A toy car turns into a dinosaur, and its right arm should drop into view by its own weight. It has no drive. Measure x and z from the shoulder axis, and y outward from the toy's middle.

- Two bearings of 6.15 diameter hold it, at y 16.8 to 18.1 and y 20.7 to 25.5. Both are open at the top until the upper shell closes them.
- The leg's inner face is at y 30.5.
- Folded, the arm rests on a tab 16 below the shoulder, from x 8 to 18.
- When the tab swings away, it falls up to 58° and meets a rib behind it, at x −9.7, y 25.4 to 27.4.
- The dinosaur's jaw moves past the claws. Its side is at y 25.4.

Children will pull at it. It's needed 200,000 times a year, and it should look like a clawed forelimb about 40 long.

With only its weight to move it, the arm has to turn freely and still not pull out. The pivot is a journal of 6 moulded on the arm, 0.15 smaller than its bearings. A flange of 8.2 sits in the gap between them and takes a straight outward pull.

An outward pull at the claws bends the journal instead. Its section modulus is 20 mm³, so ABS, the plastic first chosen, yields at 40 MPa under 0.8 N m, or 20 N at 41 out. A child can pull harder than that, and the arm may then snap off. It must be moulded in a polyester elastomer of about 55 Shore D instead, which bends and springs back. Polypropylene would stay bent, and the journal would then bind. The elastomer rubs more, but friction acts only 3 from the axis and the folded arm's weight over 10, so it still drops. A straight pull of 90 N, as in toy tests, puts 4 MPa on the journal's 22 mm² and 3 MPa of shear on the flange's root; the elastomer yields at about 15 MPa. Samples must still be pulled at the claws.

The play over a bearing length of 8.7 lets the claws, 41 out, swing sideways by 0.7. I therefore lean the inner face outward by 1.1 toward the claws, which leaves 1.3 to the jaw when the arm is straight.

Arm and journal are one moulding, 4.1 thick at most, so it fits between bearing and leg. The upper arm is hollowed from inside to a 1.5 wall, and the journal has a 2.8 core hole. Both limit sink marks on the outside, which has scales and an elbow ring. The forearm and hand stay solid, up to 3.7 thick, and will show some sink. The mould should be gated there, on the inner face, to keep it shallow.

The model, in FreeCAD:

```python
"""Right arm: the left one mirrored about the toy's middle, so outward is -y here."""

import math
from itertools import combinations
import FreeCAD as App
import Part
from FreeCAD import Vector

WALL = 1.5
LEAD_IN = 0.3
ARM_Y = (25.6, 29.7)
ARM_JOURNAL, ARM_FLANGE = (6, 16.75), (8.2, 19.1, 20.55)       # diameter and inner end; diameter, from, to
CLAW_SET = (10, 41, 1.1)                   # the inner face leans out between these x, so that the claws pass the jaw
UPPER_ARM = [(-6, -0.5), (-3, 4.8), (3.5, 5), (10, 0.3), (14.5, -8), (11, -15.5), (4, -14), (-3.7, -6.8)]
FOREARM = [(7, -16), (9, -8.6), (29, -7.8), (30, -12.6), (20, -16)]
HAND = [[(26, -8.4), (29.6, -3.4), (34, -6.4), (33.6, -13), (27, -13.4)],
        [(28.4, -6), (30.6, 0.4), (34.5, 2), (38.6, 0.2), (33, -5.4)],
        [(31, -4.9), (37.5, -3.6), (41, -6.2), (37.5, -8), (31, -9)],
        [(30, -9.6), (35, -9.5), (39, -12.6), (35, -14.2), (30, -13.9)]]
Y_AXIS = Vector(0, 1, 0)


def polar(centre, radius, angle):
    return Vector(centre[0] + radius * math.cos(math.radians(angle)), 0,
                  centre[1] + radius * math.sin(math.radians(angle)))


def inset(corners, by):
    """The outline with every side moved inward."""
    turn = math.copysign(1, sum(corners[k - 1][0] * p[1] - p[0] * corners[k - 1][1] for k, p in enumerate(corners)))
    out = []
    for k, p in enumerate(corners):
        a = (Vector(*p) - Vector(*corners[k - 1])).normalize()
        b = (Vector(*corners[(k + 1) % len(corners)]) - Vector(*p)).normalize()
        q = Vector(*p) + Vector(-a.y - b.y, a.x + b.x, 0) * (turn * by / (1 + a.dot(b)))
        out.append((q.x, q.y))
    return out


def post(start, end, d, draft=0.6):
    """A round boss, pin or hole of diameter d at its start, which narrows toward its end."""
    length = end - start
    return Part.makeCone(d / 2, d / 2 - length * math.tan(math.radians(draft)), length, Vector(0, start, 0), Y_AXIS)


def strip(a, b, width, start, end):
    """A slot with round ends from a to b."""
    along = (b - a).normalize() * (width / 2)
    side = Vector(along.z, 0, -along.x)
    wire = Part.Wire([Part.LineSegment(a + side, b + side).toShape(),
                      Part.Arc(b + side, b + along, b - side).toShape(),
                      Part.LineSegment(b - side, a - side).toShape(),
                      Part.Arc(a - side, a - along, a + side).toShape()])
    return Part.Face(wire).translated(Vector(0, start, 0)).extrude(Vector(0, end - start, 0))


def turned(profile):
    """A profile of (radius, height) revolved about the y axis."""
    points = [Vector(r, h, 0) for r, h in profile]
    return Part.Face(Part.makePolygon(points + points[:1])).revolve(Vector(0, 0, 0), Y_AXIS, 360)


def level(corners, h):
    return [Vector(u, h, v) for u, v in corners]


def facets(points, depth=0.0, edge=1.0):
    """The faceted solid that spans the corners. At the skin its edges are rounded; with depth it is what lies that far under the skin."""
    planes = []
    for a, b, c in combinations(points, 3):
        n = (b - a).cross(c - a)
        size = n.Length
        if size > 1e-6:
            heights = [n.dot(p - a) / size for p in points]
            for sign in (1, -1):
                if max(sign * h for h in heights) < 1e-4:
                    planes.append((sum(abs(h) < 0.3 for h in heights), size, n * (sign / size), a))
    kept = []
    for _, _, n, a in sorted(planes, key=lambda p: (-p[0], -p[1])):
        if all(math.degrees(n.getAngle(m)) > 5 for m, _ in kept):
            kept.append((n, n.dot(a) - (depth or edge)))
    faces = []
    for n, d in kept:
        turn = App.Rotation(Vector(0, 0, 1), n)
        ring = [n * d + turn.multVec(Vector(u, v, 0))
                for u, v in ((-400, -400), (400, -400), (400, 400), (-400, 400))]
        for m, e in kept:
            if m is not n:
                cut = []
                for p, q in zip(ring, ring[1:] + ring[:1]):
                    hp, hq = m.dot(p) - e, m.dot(q) - e
                    if hp <= 0:
                        cut.append(p)
                    if hp * hq < 0:
                        cut.append(p + (q - p) * (hp / (hp - hq)))
                ring = cut
        ring = [p for k, p in enumerate(ring) if (p - ring[k - 1]).Length > 1e-6]
        if len(ring) > 2:
            faces.append(Part.Face(Part.makePolygon(ring + ring[:1])))
    solid = Part.Solid(Part.Shell(faces))
    return solid if depth or not edge else solid.makeOffsetShape(edge, 1e-4, inter=True)


def ring(at, start, end, outer, inner):
    base = Vector(at[0], start, at[1])
    return Part.makeCylinder(outer / 2, end - start, base, Y_AXIS).cut(
        Part.makeCylinder(inner / 2, end - start, base, Y_AXIS))


def limb(corners, top, depth=0.0, edge=1.3, bevel=0.9):
    """A rounded segment of the arm."""
    return facets([*level(inset(corners, -0.15), ARM_Y[0] - 3), *level(corners, top - 2.2),
                   *level(inset(corners, bevel), top)], depth, edge)


def inside_arm():
    """All that lies inboard of the arm's inner face."""
    x0, x1, lean = CLAW_SET
    points = [Vector(x, y, -40) for x, y in [(-40, 0), (-40, ARM_Y[0]), (x0, ARM_Y[0]), (x1, ARM_Y[0] + lean),
                                             (70, ARM_Y[0] + lean), (70, 0)]]
    return Part.Face(Part.makePolygon(points + points[:1])).extrude(Vector(0, 0, 80))


def make_left_arm():
    """Built about the shoulder."""
    arm = limb(UPPER_ARM, ARM_Y[1], 0, 1.4, 2)
    arm = arm.fuse(limb(FOREARM, ARM_Y[1] - 0.3, 0, 1.3, 1.4))
    arm = arm.fuse([limb(HAND[0], ARM_Y[1] - 0.15, 0, 1.1),
                    *[limb(claw, ARM_Y[1] - 0.6 - 0.1 * k, 0, 0.8, 0.5) for k, claw in enumerate(HAND[1:])]])
    arm = arm.cut([inside_arm(), limb(UPPER_ARM, ARM_Y[1], WALL, 1.4, 2)])
    # scales along the upper arm, and the elbow's ring
    arm = arm.cut([strip(polar((-4, -12), 14, 30 + 8 * k), polar((-4, -12), 19, 30 + 8 * k), 0.7, ARM_Y[1] - 0.3, 32)
                   for k in range(5)])
    arm = arm.cut(ring((8.6, -10.4), ARM_Y[1] - 0.25, 32, 4.4, 3))
    # journal, with the flange that lies between the two bearings
    (d, end), (flange, y0, y1) = ARM_JOURNAL, ARM_FLANGE
    arm = arm.fuse(post(ARM_Y[0], ARM_Y[1], flange + 0.1, -0.6).common(limb(UPPER_ARM, ARM_Y[1], 0.5, 1.4, 2)))
    arm = arm.fuse(turned([(0, ARM_Y[0] + 1), (d / 2, ARM_Y[0] + 1), (d / 2, y1), (flange / 2 - LEAD_IN, y1),
                           (flange / 2, y1 - LEAD_IN), (flange / 2, y0), (d / 2, y0), (d / 2, end), (0, end)]))
    arm = arm.cut(post(end, ARM_Y[1] - WALL, 2.8))
    return arm.removeSplitter()


left = make_left_arm()

result = left.mirror(Vector(0, 0, 0), Y_AXIS)
Part.show(result)
```
